- Holds the two bearings of one driven wheel axle in a pallet shuttle's frame plate.
- Positions run outward from the plate's outer face (0). The plate is 20 thick, with a 72 mm bore.
- Bearings: two sealed ball bearings, 30 × 62 × 16. The axle and its inner rings turn.
- Wheel: its hollow back begins at 10, 84 mm across, and ends at 25.5. A hub face 39 mm across stands at 24 and bears on the inner ring. Some wheels carry a ring at the mouth of the hollow, with a 79 mm bore.
- Load: 2.6 kN at the middle of the tyre, at 28.
- A chain sprocket's hub, 40 mm across, bears on the other inner ring at −22. The rest of the sprocket begins at −23.
- Dusty hall, frequent starts and stops.
- 3,200 a year.

The tyre's load acts 28 mm outside the plate, so the bearings should follow it outward. I let the housing reach into the hollow back of the wheel, up to 24, which is 1.5 mm short of its web. The outer bearing's centre is then only 12 mm from the load. With 30 mm between the bearings, it carries 2.6 × 42 / 30 = 3.6 kN.

The housing is turned from S355 tube, 46 long. A 72 mm body goes through the plate. A 77 mm collar stops against the outer face and clears the 79 mm ring by 1 mm all round.

The body is 0.04 mm under the bore, room for a retaining compound, so no screws are needed around the wheel.

Inside, both bearings seat against one shoulder of 56 mm bore. It is 13.95 long, slightly under the 14 mm between the seats' nominal places, so a 14 mm spacer between the inner rings can take the axle's clamping force.

The model, in FreeCAD:

```python
"""Wheel housing. z runs outward from its inner end, 22 inside the plate's outer face; HUB_TO and PLATE_AT count inward from the wheel's outer face."""

import FreeCAD as App
import Part
from FreeCAD import Vector

HUB_TO = 22
PLATE_AT = 46
BEARING_D = 62
BEARING_W = 16
HOUSING_D = 72
HOUSING_L = 46
SEAT_FIT = 0.01
BOND = 0.04
LEAD_IN = 0.5
END_PLAY = 0.05  # a spacer is this much longer than its housing's shoulder, so that the end screw can't load the balls


def half_section(corners):
    """Half the section of a round piece through (diameter, z); a third number chamfers that corner."""
    points = [Vector(c[0] / 2, 0, c[1]) for c in corners]
    outline = []
    for k, (corner, point) in enumerate(zip(corners, points)):
        neighbours = (points[k - 1], points[(k + 1) % len(points)])
        outline += [point + (n - point).normalize() * corner[2] for n in neighbours] if len(corner) > 2 else [point]
    return Part.Face(Part.makePolygon(outline + [outline[0]]))


bore = BEARING_D
width = BEARING_W
length = HOUSING_L
outside = HOUSING_D
collar_d = 77
collar = PLATE_AT - HUB_TO

shoulder, bore = bore - 6, bore - SEAT_FIT
section = half_section([(bore, 0, LEAD_IN), (outside - BOND, 0, 1), (outside - BOND, length - collar), (collar_d, length - collar), (collar_d, length, LEAD_IN), (bore, length, LEAD_IN),
                        (bore, length - width), (shoulder, length - width), (shoulder, width + END_PLAY), (bore, width + END_PLAY)])
sleeve = section.revolve(Vector(0, 0, 0), Vector(0, 0, 1), 360)

result = sleeve
Part.show(result)
```
